- Closes the back of a small mesh scoop that lifts floating litter, so that pieces 14 mm thick cannot slip out between the arms and the mesh.
- Datum: the middle of a cross-shaped axle, 4.8 mm over its arms, that runs across the scoop and carries this part. The part must not turn on it.
- Above: the ends of two arms, 20.1 to 27.9 mm from the centre, with their undersides 4.3 mm up.
- At each side: a bracket, with its inner face 28.1 mm from the centre.
- Below: the mesh's gathered edge. It lies 7 mm down at 26 mm from the centre, 13 mm down at 13 mm, and 16 mm down in the middle.
- Load: a wet catch of 22 g. Used under water.
- One piece.

The opening is a shallow V, so the part is a plate with a V-shaped lower edge. It is 55 mm wide, which leaves 0.6 mm to each bracket. The top edge is 4.2 mm above the axle, just under the arms. The lower edge falls from 5.8 mm below the axle at the ends to 14.8 mm in the middle. The gap to the mesh stays under 3 mm, far less than a piece of litter.

I choose acetal because it hardly swells in water and takes a press fit. The outline is laser-cut from 8 mm sheet. The axle's hole is then drilled from end to end, 4.7 mm across, so it grips the 4.8 mm axle along the whole 55 mm and needs no screw. The sheet leaves 1.65 mm of wall on each face of the hole, ample for a load of 0.2 N.

CAD program (build123d, mm):

```python
"""Root block."""

from build123d import *

PAD_T = 8
ROOT_BLOCK, ROOT_V, ROOT_HOLE_DROP, ROOT_HOLE = (55, 10), 9, 4.2, 4.7      # the black block at the scoop's root, the depth of its V, and the hole that grips its axle


def root_block_outline():
    """From the front, about its axle."""
    half, side = ROOT_BLOCK[0] / 2, ROOT_HOLE_DROP - ROOT_BLOCK[1]
    with BuildSketch() as outline:
        Polygon((half, ROOT_HOLE_DROP), (-half, ROOT_HOLE_DROP), (-half, side), (0, side - ROOT_V), (half, side), align=None)
    return outline.sketch


outline = root_block_outline()
with BuildPart() as part:
    extrude(outline, amount=PAD_T / 2, both=True)
    Cylinder(ROOT_HOLE / 2, ROOT_BLOCK[0], rotation=(0, 90, 0), mode=Mode.SUBTRACT)

result = part.part
```
